We need the front closure of a small housing in which an optic holder moves across a light beam. Take the beam axis as datum.

The frame behind it is 60 mm square with R10 corners and walls 5.5 mm wide. It offers M2.5 screw positions at (−16, 27), (16, 27), (27, 16), (27, −16), (−5, −27) and (−27, −5) mm.

The holder's round nose, Ø31, passes through the closure and stands 10 mm or more in front. It can move 2.8 mm each way in both directions at once and must never touch. A Ø43 flange on the holder travels 0.5 mm behind the closure and screens the gap, so keep the opening small.

There is no load beyond handling. Indoor use, near a beam, so no bright surface. 150 a year.

The opening follows from the nose at its extreme corner: 15.5 + 2.8 x √2 = 19.46 mm from the axis. Ø39 would clear by only 0.04 mm. That is too little: the Ø2.9 holes leave 0.2 mm of play each way round the M2.5 screws, and a cover that sits slightly off would let the nose touch. So the opening is Ø40, which clears by 0.54 mm, and still by 0.34 mm when the cover sits off by all of that play.

The flange then overlaps the cover by 1.5 mm all round when the holder is centred. It doesn't screen the gap everywhere: at the extreme corner a crescent up to 20 − (21.5 − 3.96) = 2.46 mm wide stays open on the side that the holder has left. To close it the flange would have to be Ø48, and the 49 mm between the frame's walls leaves that no room to travel.

The outline repeats the frame, 60 mm square with R10 corners, so the edges run flush. The part is flat and carries nothing, so I cut it from 1.5 mm 5052 sheet, then chamfer, drill and countersink it on a plate. Black anodizing keeps reflections down.

Six Ø2.9 holes are countersunk to Ø4.7, so that the heads stand at most 0.4 mm up in front. Each countersink goes 0.9 mm deep and leaves 0.6 mm of straight hole under it. The front edges, outside and round the opening, get a 0.3 mm chamfer for the hands that change optics.

The model, in CadQuery:

```python
"""Front cover."""

import cadquery as cq

M16 = 1.6
M2 = 2
M25 = 2.5
CLEAR = {M16: 1.8, M2: 2.2, M25: 2.9}
COUNTERSINK = {M2: 3.8, M25: 4.7}
EDGE = 0.3
HALF = 30
CORNER_R = 10
COVER_T = 1.5
COVER_OPENING_D = 40
RIM = 27
COVER_SCREWS = [(-16, RIM), (16, RIM), (RIM, 16), (RIM, -16), (-5, -RIM), (-RIM, -5)]


cover = (
    cq.Workplane("XY")
    .rect(2 * HALF, 2 * HALF)
    .extrude(COVER_T)
    .edges("|Z")
    .fillet(CORNER_R)
    .faces(">Z")
    .workplane(origin=(0, 0, 0))
    .hole(COVER_OPENING_D)
    .faces(">Z")
    .edges()
    .chamfer(EDGE)
    .faces(">Z")
    .workplane(origin=(0, 0, 0))
    .pushPoints(COVER_SCREWS)
    .cskHole(CLEAR[M25], COUNTERSINK[M25], 90)
)

result = cover
```
